A robot arm's outer link carries motors and a vertical shaft, and this cover encloses their left half, meeting a right half on the middle plane. From the elbow's axis at the link's underside, with y to the rear, the link's sole is 30 mm high, the shaft at y −400 rises to 328 mm, and leads arch to about 410 mm at y −300; M4 threads face left at x −75, y −115, 105 and 280 mm up, and at x −83, y −422, 77 mm up. On the sloping nose a trim 25 mm wide stands on the middle up to about 100 mm, and a light strip 16 mm wide goes on to about 230 mm. It must come off sideways for service and wipe clean; 30 are needed a year.

The leads arch to 410 mm over the shaft; the cover clears them with a crest of about 480 mm and slopes down to the nose. It is one smooth shell of 3 mm ABS, vacuum-formed, routed, drilled and painted, with no ledges to hold dirt.

Parting on the middle plane makes the half an open bowl. Its top band leans 3 degrees, so it leaves the tool sideways, and it leaves the arm the same way.

The side wall lies 78 mm from the middle at the rear threads and swells to 86 mm over the front one, so that its inside meets both seats. Three 4.5 mm holes take the screws.

The foot stops 1 mm above the sole, and the edge 0.75 mm short of the middle. A stepped notch in the nose clears the trim by 1.5 mm and the light strip by 1 mm. Near the crest a scoop about 18 mm deep is formed into the side.

The part in CadQuery (millimetres):

```python
"""Left head cover."""

import math
import cadquery as cq

OUTER_LENGTH = 400
WALL, SEAM = 3, 1.5
OUTER_TRAY_HEIGHT, HEAD_X, HEAD_BULGE_X = 30, 78, 86
HEAD_ROWS = [(78, 12, 81, 2), (78, 60, 83, 2), (78, 118, 88, 2), (42, 250, 80, 2.1), (-36, 400, 66, 2.3), (-150, 464, 56, 2.5), (-255, 486, 52, 2.6),
             (-348, 456, 48, 2.7), (-432, 392, 44, 2.8), (-490, 311, 42, 2.8), (-512, 251, 42, 2.8), (-550, 148, 42, 2.8), (-580, 67, 42, 2.8), (-600, 13, 42, 2.8)]
SCOOP = (-172, 44, 20)  # middle, half length, depth
STRIP_X, STRIP_Z, TRIM_X = 8.5, (105, 235), 13.5
STAY_Y = -110
STAY_T = 10
STAY_SCREW_Z = (105, 280)
BRIDGE_Z = 72
BRIDGE_T = 10
BRIDGE_SCREW_Y = -22
CLEAR = {3: 3.4, 4: 4.5, 5: 5.5, 6: 6.6, 8: 9, 10: 11}


def smoothed(rows, times=2):
    """Rounds a control polygon by cutting its corners. Its ends stay, and so do its straight runs."""
    for _ in range(times):
        cuts = [tuple(u + (v - u) * f for u, v in zip(a, b)) for a, b in zip(rows, rows[1:]) for f in (0.25, 0.75)]
        rows = [rows[0], *cuts[1:-1], rows[-1]]
    return rows


def evenly(rows, count):
    """Rows at even steps along a smoothed control polygon: a loft through uneven sections bulges."""
    rows = smoothed(rows, 5)
    run = [0]
    for a, b in zip(rows, rows[1:]):
        run.append(run[-1] + math.dist(a, b))
    spots = []
    for k in range(count):
        s = run[-1] * k / (count - 1)
        i = min(sum(r <= s for r in run), len(run) - 1)
        f = (s - run[i - 1]) / (run[i] - run[i - 1])
        spots.append(tuple(u + (v - u) * f for u, v in zip(rows[i - 1], rows[i])))
    return spots


def ease(value, start, end):
    t = max(0, min(1, (value - start) / (end - start)))
    return t * t * (3 - 2 * t)


def skin(sections):
    """One smooth face lofted through sections of points."""
    curves = [
        cq.Wire.assembleEdges([cq.Edge.makeSpline([cq.Vector(*p) for p in s], parameters=[float(i) for i in range(len(s))])])
        for s in sections
    ]
    return next(face for face in cq.Solid.makeLoft(curves).Faces() if face.geomType() != "PLANE")


def lining(face, along=48, across=160):
    """The inside of a formed cover: the skin that lies one wall under face."""
    u0, u1, v0, v1 = face._uvBounds()
    middle, _ = face.normalAt((u0 + u1) / 2, (v0 + v1) / 2)
    inward = -WALL if middle.x > 0 else WALL
    grid = []
    for v in range(across + 1):
        row = []
        for u in range(along + 1):
            normal, point = face.normalAt(u0 + (u1 - u0) * (u / along), v0 + (v1 - v0) * (v / across))
            row.append(point + normal.normalized() * inward)
        grid.append(row)
    return cq.Face.makeSplineApprox(grid, tol=0.03, minDeg=3, maxDeg=3)


def formed_wall(face):
    """The solid between a skin and its lining."""
    inside = lining(face)
    rims = []
    for edge in face.Edges():
        middle = edge.positionAt(0.5)
        partner = min(inside.Edges(), key=lambda e: (e.positionAt(0.5) - middle).Length)
        # trimmed to their full length, both edges run the way of their curves
        rims.append(cq.Face.makeRuledSurface(*(e.trim(*e._bounds()) for e in (edge, partner))))
    return cq.Solid.makeSolid(cq.Shell.makeShell([face, inside, *rims]))


def head_width(y, z):
    """Half the head's width: a waist, a swelling over the quill, and a scoop near the crest."""
    middle, half, depth = SCOOP
    swelling = (HEAD_BULGE_X - HEAD_X + 4) * ease(y, -335, -380) * (1 - 0.6 * ease(z, 180, 400))
    scoop = depth * ease(abs(y - middle), 1.5 * half, 0.4 * half) * ease(z, 350, 450)
    return HEAD_X - 4 * ease(y, -250, -305) + swelling - 5 * ease(y, -470, -600) - 4 * ease(z, 330, 480) - scoop


def head_skin():
    """Right half of the head. Its sections fan out from under the tray to the seam."""
    rows, sections, lean = evenly(HEAD_ROWS, 64), [], math.tan(math.radians(3))
    for k, (y, z, depth, full) in enumerate(rows):
        seam, foot = cq.Vector(y, z, 0), cq.Vector(-200 - 130 * k / (len(rows) - 1), -50, 0)
        turns = [math.radians(a) for a in (0, 4, 12, 24, 38, 52, 66, 79, 90)]
        edge = [(math.sin(t) ** (2 / full), depth * (1 - abs(math.cos(t)) ** (2 / full))) for t in turns]
        wall = [(1, depth + ((foot - seam).Length - depth) * (n / 18) ** 1.15) for n in range(1, 19)]
        section = []
        for share, run in [(-0.14, 0), *edge, *wall]:
            p = seam + (foot - seam).normalized() * (run + lean * HEAD_X * share)
            section.append((share * head_width(p.x, p.y), p.x, p.y))
        sections.append(section)
    return skin(sections)


def head_screws():
    return [*((HEAD_X, STAY_Y - STAY_T / 2, z) for z in STAY_SCREW_Z), (HEAD_BULGE_X, BRIDGE_SCREW_Y - OUTER_LENGTH, BRIDGE_Z + BRIDGE_T / 2)]


def strip_notch():
    """The gap between the two halves for the status strip and the grey trim under it."""
    trim, strip, radius = TRIM_X + 0.5, STRIP_X + 0.5, 3.2
    low, top = STRIP_Z[0], STRIP_Z[1] + 0.5
    return (
        cq.Workplane("XZ", origin=(0, -480, 0))
        .moveTo(0, 10)
        .lineTo(trim, 10)
        .lineTo(trim, low - radius)
        .tangentArcPoint((trim - radius, low), relative=False)
        .lineTo(strip, low)
        .lineTo(strip, top - radius)
        .tangentArcPoint((strip - radius, top), relative=False)
        .lineTo(0, top)
        .close()
        .extrude(150)
    )


def make_right_head_cover():
    room = (
        cq.Workplane("XY")
        .box(120 - SEAM / 2, 750, 520 - (OUTER_TRAY_HEIGHT + 1), centered=False)
        .translate((SEAM / 2, -650, OUTER_TRAY_HEIGHT + 1))
    )
    cover = cq.Workplane(obj=formed_wall(head_skin())).intersect(room).cut(strip_notch())
    for x, y, z in head_screws():
        cover = cover.cut(cq.Workplane("YZ", origin=(x + 1, y, z)).circle(CLEAR[4] / 2).extrude(-(WALL + 2)))
    return cover


result = make_right_head_cover().mirror("YZ")
```
